Where the portal's beam lands on a leg, we need a plate that is welded under the beam and bolts down to the leg's top plate. Measure x outward from the leg's middle and y backward from the beam's front face.

The beam is 500 mm deep in y and runs across the whole joint, to x = 205. The leg's top plate covers x -475 to 195 and y -100 to 555. It has M16 threads at x -415, -235, -55 and 125, at y -72 and 528, and 12 mm dowel holes at x -145 in the same two rows.

Loads per leg: 25 kN down, 10 kN along y, and a tilting moment of 5 kN m that lifts the front or back row. The portal must be squared on site before it is fixed for good. Yearly need: 24.

Both bolt rows lie outside the beam, so the plate has to reach past it at front and back. I give it the leg plate's outline, 670 x 655 mm, laser-cut from 20 mm S235 with 10 mm corner radii.

The tilting moment over 600 mm between the rows is 5,000 / 0.6 = 8.3 kN on four bolts. The front row stands 72 mm out from the beam, which is the longer lever: 8,300 x 72 / (670 x 20² / 6) = 13 MPa. The plate stays flat under load.

The eight bolt holes are 17.5 mm, so the beam can shift a little while the portal is squared. Two 12 mm dowels then hold that position. The bolt holes are made after welding, when the plate has finished moving. The dowel holes are drawn at their final size, but this plate and the leg's top plate get only 10 mm pilot holes at first. Once the portal stands square and is bolted down, each pair is opened out and reamed to 12 mm together, as holes finished earlier would no longer line up.

CAD program (build123d, mm):

```python
"""Beam foot. x runs outward from the leg's middle; the beam's front face is at y = 50, and z = 0 is the middle of the plate's thickness."""

import math
from build123d import *

UP = (0, 0, 1)
RIGHT = (1, 0, 0)
BACK = (0, 1, 0)
CUT = Mode.SUBTRACT
CLEAR = {3: 3.4, 4: 4.5, 5: 5.5, 6: 6.6, 8: 9, 10: 11, 12: 13.5, 16: 17.5}


def grid(xs, ys, zs):
    return [(x, y, z) for x in xs for y in ys for z in zs]


def row(middle, pitch, count):
    return [middle + pitch * (k - (count - 1) / 2) for k in range(count)]


def aim(point, way):
    """The place at a point whose z axis looks along way."""
    return Plane(origin=point, z_dir=way).location


def shifted(points, way, distance):
    return [tuple(c + w * distance for c, w in zip(p, way)) for p in points]


DOWEL_D = 12
LEG_W = 320
LEG_TOP = 2965
LEG_PLATE_T = 20
LEG_CAP_T = 25
HAUNCH_W = 290
LEG_CAP_X, LEG_CAP_Y = (-LEG_W / 2 - HAUNCH_W - 25, LEG_W / 2 + 35), (-50, 605)
BEAM_BOLTS = grid(row(-145, 180, 4), (-22, 578), [LEG_TOP + LEG_CAP_T])
BEAM_DOWELS = grid([-145], (-22, 578), [LEG_TOP + LEG_CAP_T])


def boss(points, way, d, length, mode=Mode.ADD):
    with Locations(*(aim(p, way) for p in points)):
        Cylinder(d / 2, length, align=(Align.CENTER, Align.CENTER, Align.MIN), mode=mode)


def drill(points, way, d, depth):
    boss(shifted(points, way, -depth), way, d, depth, CUT)


def figure(corners, plane=Plane.XY):
    """The sketch of a closed outline; a corner's third number is its radius."""
    stations = []
    for before, corner, after in zip([corners[-1], *corners], corners, [*corners[1:], corners[0]]):
        p = Vector(*corner[:2])
        if len(corner) > 2 and corner[2]:
            a, b = (Vector(*before[:2]) - p).normalized(), (Vector(*after[:2]) - p).normalized()
            half, r = math.acos(a.dot(b)) / 2, corner[2]
            stations.append((p + a * r / math.tan(half), p + (a + b).normalized() * (r / math.sin(half) - r), p + b * r / math.tan(half)))
        else:
            stations.append((p,))
    with BuildSketch(plane) as sketch:
        with BuildLine():
            for here, ahead in zip(stations, stations[1:] + stations[:1]):
                if len(here) == 3:
                    ThreePointArc(*here)
                if (ahead[0] - here[-1]).length > 1e-6:
                    Line(here[-1], ahead[0])
        make_face()
    return sketch.sketch


def oblong(us, vs, r=0):
    return [(us[0], vs[0], r), (us[1], vs[0], r), (us[1], vs[1], r), (us[0], vs[1], r)]


def across(axis, at):
    """The plane square to an axis: it holds (y, z), (x, z) or (x, y)."""
    return {"x": Plane.YZ.offset(at), "y": Plane.XZ.offset(-at), "z": Plane.XY.offset(at)}[axis]


def slab(corners, axis, a, b, mode=Mode.ADD):
    extrude(figure(corners, across(axis, a)), b - a, dir={"x": RIGHT, "y": BACK, "z": UP}[axis], mode=mode)


with BuildPart() as part:
    slab(oblong(LEG_CAP_X, LEG_CAP_Y, 10), "z", -LEG_PLATE_T / 2, LEG_PLATE_T / 2)
    drill([(x, y, LEG_PLATE_T / 2) for x, y, _ in BEAM_BOLTS], UP, CLEAR[16], LEG_PLATE_T)
    drill([(x, y, LEG_PLATE_T / 2) for x, y, _ in BEAM_DOWELS], UP, DOWEL_D, LEG_PLATE_T)

result = part.part
```
